Datum: middle of the cabinet's back plate face; x across, y up, z forward.
- Job: rear enclosure of a 600 V motor starter, carrying everything else.
- Plate screws: M5 at x ±40, y ±115.
- Two heat sinks, each 41 wide, 110 long, 50 deep, meet at x = 0, centred on y = 0, front faces at z 63.5. Cooling air runs along y.
- Two fans 40 x 40 x 20, centres x ±21, y -67.2, z 33.5.
- Front housing lands at z 67 on an outline of 90 x 215. Its side lips, 1.1 thick, 200 long and 2.5 deep, start at x ±42.5.
- Terminal blocks rest at z 81 on (±15, ±89), in channels 8.6 wide; 3.9 mm tapping screws arrive there from the front.
- Cable pull: 285 N along y, shared by two of those points.
- 40 °C; no 12 mm finger may reach a fan.
- 20,000 a year.

The base must insulate, locate a dozen things and let air through, so I mould it in glass-filled, flame-retardant PA6: a tub with 2.5 mm walls and 0.5° draft. Flanges 9 mm thick reach the plate screws; cells from behind core them to 3 mm. Their slots are 5.5 mm wide and allow 2 mm of error up or down.

Thin saddles carry sinks and fans at z 13.5, so air passes between the fins. Short ribs stop the sinks lengthwise with about 0.2 mm of play at each end, and five ribs a side keep the sinks together.

Each end has 34 grille slots, 2.7 mm wide except for the 5 mm middle ones, which stop a finger. Slides form them.

Four hollow towers, 15 mm at the root, end in 8.2 mm bosses for blocks and screws. Half the pull, 142 N on 78.5 mm, bends a root of 255 mm³ to 44 MPa. A web to the end wall, hidden behind a grille bar, stiffens each tower.

The part in build123d (millimetres):

```python
"""Base."""

from build123d import *

WIDTH = 90
HEIGHT = 245
WALL, DRAFT, PLAY = 2.5, 0.5, 0.2
SEAM_Z = 67
POLE_PITCH = 30
TUB_L, FLANGE_T = 215, 9
TUB_ROOM = (WIDTH - 2 * WALL, TUB_L - 2 * WALL)
LIP, LIP_H = (1.1, 200), 2.5  # locates the front housing
REBATE = (TUB_ROOM[0] + 2 * LIP[0] + PLAY, LIP[1] + PLAY)
FLANGE_CELL, FLANGE_CELL_PITCH = (16.6, 12.5), 18.2
KEYHOLE_X, KEYHOLE_Y, KEYHOLE_D, KEYHOLE_SLOT, KEYHOLE_RISE = 40, 115, 6.5, 5.3, 4  # M5 screws on 80 x 230
GRILLE_ROWS = ((27.5, 34), (56.5, 16))  # middle and length of the slots
GRILLE_FIRST, GRILLE_PITCH, GRILLE_COUNT, GRILLE_SLOT, GRILLE_MIDDLE_SLOT = 6, 4.9, 8, 2.7, 5
TIE_X = POLE_PITCH / 2
TIE_Y = 89
TIE_BOSS_Z = 81
TOWER_D, TOWER_BORE, TOWER_Z, TOWER_DRAFT = 15, 10.5, 73, 1.5
STOP_RIBS_Y, STOP_RIB_Z, SADDLE_Y, WALL_RIBS_Y = (56.1, -56.1, -78.3), 42, 45, (-40, -20, 0, 20, 40)
SINK_W = 41
SINK_H = 50
SINK_Z = 63.5
FAN = 40
FAN_T = 20
FAN_X = 21
FAN_Y = -67.2
SADDLE_Z = SINK_Z - SINK_H
CHANNEL_W = 8.6
CENTRE = ((0, 0),)
END = Plane.XZ  # sketches on the ends: X across, Y depth; offsets count toward the lower end, -y


def corners(x, y):
    return [(i * x, j * y) for i in (-1, 1) for j in (-1, 1)]


def pair(x, y):
    return [(-x, y), (x, y)]


def ways(middle, count, pitch):
    return [middle + (k - (count - 1) / 2) * pitch for k in range(count)]


def pad(start, end, size, spots=CENTRE, taper=DRAFT, plane=Plane.XY, mode=Mode.ADD):
    """Sketches a rectangle or a diameter at each spot on level start, and extrudes it to level end, narrowing by taper."""
    with BuildPart(mode=Mode.PRIVATE) as feature:
        with BuildSketch():
            Rectangle(*size) if isinstance(size, tuple) else Circle(size / 2)
        extrude(amount=abs(end - start), taper=taper)
    way = Rot(180 if end < start else 0, 0, 0)
    with Locations(*[plane.location * Pos(x, y, start) * way for x, y in spots]):
        add(feature.part, mode=mode)


def pocket(*sizes, **options):
    pad(*sizes, mode=Mode.SUBTRACT, **options)


with BuildPart() as base:
    pad(SEAM_Z, 0, (WIDTH, HEIGHT + 1))
    with BuildSketch(Plane.YZ):  # the flanges fall away a little, for the slides
        Polygon((TUB_L / 2, FLANGE_T), (HEIGHT / 2 + 1, FLANGE_T - 0.3), (HEIGHT / 2 + 1, SEAM_Z), (TUB_L / 2, SEAM_Z), align=None)
        mirror(about=Plane.YZ)
    extrude(amount=WIDTH, both=True, mode=Mode.SUBTRACT)
    pocket(SEAM_Z, WALL, TUB_ROOM)
    fillet(base.edges().filter_by_position(Axis.Z, WALL - PLAY, WALL + PLAY), 1)
    pocket(SEAM_Z, SEAM_Z - LIP_H - PLAY, REBATE)
    # Slots for M5 screws, 6.5 wide at the lower end; no screw head passes, so the screws go in from the front
    with BuildSketch():
        with Locations(*corners(KEYHOLE_X, KEYHOLE_Y)):
            SlotCenterToCenter(KEYHOLE_RISE, KEYHOLE_SLOT + PLAY, rotation=90)
    extrude(amount=FLANGE_T, taper=DRAFT, mode=Mode.SUBTRACT)
    pocket(0, FLANGE_T, KEYHOLE_D, [(x, y - KEYHOLE_RISE / 2) for x, y in corners(KEYHOLE_X, KEYHOLE_Y)])
    for side in (-1, 1):
        through = side * TUB_L / 2, side * (TUB_L / 2 - 2 * WALL)
        for z, length in GRILLE_ROWS:
            slots = [spot for k in range(GRILLE_COUNT) for spot in pair(GRILLE_FIRST + k * GRILLE_PITCH, z)]
            pocket(*through, (GRILLE_SLOT, length), slots, taper=1, plane=END)
            pocket(*through, (GRILLE_MIDDLE_SLOT, length), [(0, z)], taper=1, plane=END)
    # Cells that core out the flanges
    cell_y = (TUB_L + FLANGE_CELL[1]) / 2
    pocket(0, FLANGE_T - 3, FLANGE_CELL, [(x, y) for x in ways(0, 4, FLANGE_CELL_PITCH) for y in (-cell_y, cell_y)], taper=1)
    # Hollow towers for the long screws; a web behind a bar of the grille braces each against the cables' pull
    ties = corners(TIE_X, TIE_Y)
    web_l = TUB_L / 2 - 1 - TIE_Y
    pad(WALL, TOWER_Z, TOWER_D, ties, taper=TOWER_DRAFT)
    pad(WALL, SEAM_Z - 1, (2.1, web_l), corners(GRILLE_FIRST + 1.5 * GRILLE_PITCH, TIE_Y + web_l / 2))
    pad(TOWER_Z, TIE_BOSS_Z, CHANNEL_W - 2 * PLAY, ties)
    pocket(0, SEAM_Z - 1, TOWER_BORE, ties, taper=TOWER_DRAFT)
    pocket(TIE_BOSS_Z, SEAM_Z + 1, 3.2, ties, taper=0.25)
    # Saddles, stops and guides of heat sinks and fans
    pad(WALL, SADDLE_Z, (WIDTH - 4, 1.8), [(0, y) for y in (SADDLE_Y, -SADDLE_Y, FAN_Y)])
    pad(WALL, STOP_RIB_Z, (5, 2), [(x, y) for x in ways(0, 3, SINK_W - 0.5) for y in STOP_RIBS_Y])
    pad(WALL, SINK_Z, (2.7, 2), [spot for y in WALL_RIBS_Y for spot in pair(SINK_W + 1.3, y)])
    pad(WALL, STOP_RIB_Z, (2.4, 1.8), pair(FAN_X + FAN / 2 + 1.3, FAN_Y))
    pad(WALL, 2 * SADDLE_Z, (1.8, FAN_T + 2), [(0, FAN_Y)])

result = base.part
```
